Design the closure that seals a 96-well deep plate by itself, with no clamp. Take the centre of the well grid, at rim level, as datum. Wells stand at 9 mm pitch, x = ±4.5 to ±49.5 and y = ±4.5 to ±31.5. Bores are 7.0 ± 0.1 mm with 0.3 mm rounded mouths, and sample stands 5 mm below the rims. Stay within x ±63.8, y ±42.7 and 2 mm above the rims. The plate's corner at −x, −y is cut; show the user which way round to fit.

It is pressed on by hand in patches, at most 50 N a push, and taken off from the +x end with at most 15 N. Trapped air pushes back, so let it escape. A 1.5 mm needle must get through at any well's centre with under 5 N. Sealed use is −40 to 40 °C; washing includes ethanol, bleach and a 121 °C autoclave. We need 100,000 a year.

Without a clamp, every well needs its own friction grip, so this is a 1.5 mm web with 96 plugs, compression moulded in one piece from silicone. That rubber bears the autoclave and stays soft in the cold.

Each plug is 3 mm long and stops 2 mm above the sample. A 7.4 mm bead, 0.85 mm under the web, seals in the straight bore. The 20° cone below it lets air out for over half the stroke, and the 2 mm nose radius finds the mouth.

A pocket from above lets the wall, about 1 mm thick, give inward. Its 0.8 mm floor has crossed V scores that leave a 0.3 mm skin for the needle.

Two corner tabs at the +x end start a peel, so only a few plugs resist at once. At 15 N the 13.5 × 1.5 mm tab sees 0.74 MPa. A peel can start a tear at a sharp inside corner, so the two tab roots are rounded to 1 mm. The 122 × 80 mm outline has a 5.5 mm cut corner to match the plate.

The part in FreeCAD (millimetres):

```python
"""Mat. Its z = 0 is at the plugs' tips, 3 mm below the well rims."""

import FreeCAD as App
import Part
from FreeCAD import Vector
from math import cos, radians, sin, sqrt, tan

PITCH, COLUMNS, ROWS = 9, 12, 8
LENGTH, WIDTH, WEB = 122, 80, 1.5
KEY = 5.5  # cut corner, matched to the plate's
TAB_LENGTH, TAB_WIDTH, TAB_SLANT = 5, 13.5, 25
CORNER_R, TAB_ROOT_R = 2, 1
PLUG_LENGTH = 3  # seating stroke; the web then lands on the well rims
NECK_D = 7
ROOT = 0.25
BEAD_D, BEAD_R, BEAD_DEPTH = 7.4, 0.5, 0.85  # sealing ring close under the web, +-0.15 on the diameter
BACK_ANGLE, LEAD_ANGLE = 30, 20  # its upper flank, and the cone under it
NOSE_R = 2  # the rounded end, 2 mm of lead-in a side, finds the well's mouth and sheds its drop
POCKET_D, POCKET_WALL_DEPTH, MOUTH_BLEND, FLOOR_R = 5.2, 2.8, 0.8, 0.5
POCKET_DRAFT = 3  # on the core pins
FLOOR = 0.8  # at the middle; dished, so that pressure in the well spreads the bead
SCORE_R, SCORE_ANGLE = 2.1, 60  # cross of two V scores, 3.5 long; they lead the tear and run out clear of the wall
SKIN = 0.3  # under the cross: the well stays shut until a needle or tip parts it into four flaps
HEIGHT = PLUG_LENGTH + WEB
BEAD_Z = PLUG_LENGTH - BEAD_DEPTH
TAB_ROOT_X = LENGTH / 2 - TAB_LENGTH
TAB_TIP_Y = WIDTH / 2 - TAB_WIDTH
TAB_ROOT_Y = TAB_TIP_Y - TAB_LENGTH * tan(radians(TAB_SLANT))
CELL_R = PITCH / 2 - 0.5  # the ring of web that belongs to one plug


def polar(centre, radius, angle):
    """The point of the XZ plane at an angle and distance from a centre."""
    return centre + Vector(cos(radians(angle)), 0, sin(radians(angle))) * radius


def arc(centre, start, end):
    """The shorter arc about a centre."""
    middle = (start + end - centre * 2).normalize()
    return Part.Arc(start, centre + middle * start.distanceToPoint(centre), end).toShape()


def plug():
    """One well's closure, from its tip to the top of the web: a beaded thimble with a scored floor."""
    r, draft = POCKET_D / 2, tan(radians(POCKET_DRAFT))
    corner = Vector(r - POCKET_WALL_DEPTH * draft, 0, HEIGHT - POCKET_WALL_DEPTH)
    flank = FLOOR * tan(radians(SCORE_ANGLE / 2))

    # bead, with its upper flank running up to the neck
    bead = Vector(BEAD_D / 2 - BEAD_R, 0, BEAD_Z)
    bead_top = polar(bead, BEAD_R, BACK_ANGLE)
    bead_end = polar(bead, BEAD_R, -LEAD_ANGLE)
    back = Vector(NECK_D / 2, 0, bead_top.z + (bead_top.x - NECK_D / 2) / tan(radians(BACK_ANGLE)))

    # rounded end, tangent to the cone and the flat tip
    cone_x = bead_end.x - bead_end.z * tan(radians(LEAD_ANGLE))
    nose = Vector(cone_x - NOSE_R * tan(radians((90 - LEAD_ANGLE) / 2)), 0, NOSE_R)
    nose_start = polar(nose, NOSE_R, -LEAD_ANGLE)
    nose_end = Vector(nose.x, 0, 0)

    # dished floor, level at the middle
    floor = Vector(0, 0, FLOOR)
    rise = corner.z - FLOOR
    dish_r = (corner.x ** 2 + rise ** 2) / (2 * rise)
    dish = Vector(0, 0, FLOOR + dish_r)

    # fillet between the floor and the drafted wall
    wall = Vector(sin(radians(POCKET_DRAFT)), 0, cos(radians(POCKET_DRAFT)))
    offset = corner + Vector(-wall.z, 0, wall.x) * FLOOR_R - dish
    along = offset.dot(wall)
    setback = -along - sqrt(along ** 2 - offset.dot(offset) + (dish_r - FLOOR_R) ** 2)
    blend = dish + offset + wall * setback
    floor_end = dish + (blend - dish) * (dish_r / (dish_r - FLOOR_R))
    wall_start = corner + wall * setback

    mouth_start = Vector(r - MOUTH_BLEND * draft, 0, HEIGHT - MOUTH_BLEND)
    mouth_end = Vector(r + MOUTH_BLEND, 0, HEIGHT)
    mouth = Part.BezierCurve()
    mouth.setPoles([mouth_start, Vector(r, 0, HEIGHT), mouth_end])

    section = Part.Wire([
        arc(bead, bead_top, bead_end),
        Part.makeLine(bead_end, nose_start),
        arc(nose, nose_start, nose_end),
        Part.makeLine(nose_end, Vector(0, 0, 0)),
        Part.makeLine(Vector(0, 0, 0), floor),
        arc(dish, floor, floor_end),
        arc(blend, floor_end, wall_start),
        Part.makeLine(wall_start, mouth_start),
        mouth.toShape(),
        Part.makePolygon([
            mouth_end,
            Vector(CELL_R, 0, HEIGHT),
            Vector(CELL_R, 0, PLUG_LENGTH),
            Vector(NECK_D / 2 + ROOT, 0, PLUG_LENGTH),
            Vector(NECK_D / 2, 0, PLUG_LENGTH - ROOT),
            back,
            bead_top,
        ]),
    ])
    part = Part.Face(section).revolve(Vector(0, 0, 0), Vector(0, 0, 1), 360)

    vee = Part.makePolygon([
        Vector(0, 0, SKIN),
        Vector(flank, 0, SKIN + FLOOR),
        Vector(-flank, 0, SKIN + FLOOR),
        Vector(0, 0, SKIN),
    ])
    score = Part.Face(vee).revolve(Vector(0, 0, SKIN + SCORE_R), Vector(1, 0, 0), 360)
    for angle in (0, 90):
        part = part.cut(score.rotated(Vector(0, 0, 0), Vector(0, 0, 1), angle))
    return part


def outline():
    """The web's outline, with its cut corner and two peel tabs."""
    x, y = LENGTH / 2, WIDTH / 2
    points = [(-x, y), (-x, KEY - y), (KEY - x, -y), (x, -y), (x, -TAB_TIP_Y), (TAB_ROOT_X, -TAB_ROOT_Y),
              (TAB_ROOT_X, TAB_ROOT_Y), (x, TAB_TIP_Y), (x, y), (-x, y)]
    return Part.Face(Part.makePolygon([Vector(px, py, PLUG_LENGTH) for px, py in points]))


web, closure = outline().extrude(Vector(0, 0, WEB)), plug()

# round the upright edges, then the tabs' roots, where a peel could start a tear
corners = [e for e in web.Edges
           if e.BoundBox.ZLength > WEB / 2 and abs(e.CenterOfMass.x - TAB_ROOT_X) > 0.01]
web = web.makeFillet(CORNER_R, corners)
roots = [e for e in web.Edges
         if e.BoundBox.ZLength > WEB / 2 and abs(e.CenterOfMass.x - TAB_ROOT_X) < 0.01]
web = web.makeFillet(TAB_ROOT_R, roots)

cells = [Vector((i - (COLUMNS - 1) / 2) * PITCH, (j - (ROWS - 1) / 2) * PITCH, 0)
         for i in range(COLUMNS) for j in range(ROWS)]
web = web.cut([Part.makeCylinder(CELL_R, WEB, cell + Vector(0, 0, PLUG_LENGTH)) for cell in cells])
mat = web.multiFuse([closure.translated(cell) for cell in cells]).removeSplitter()

result = mat
Part.show(result)
```
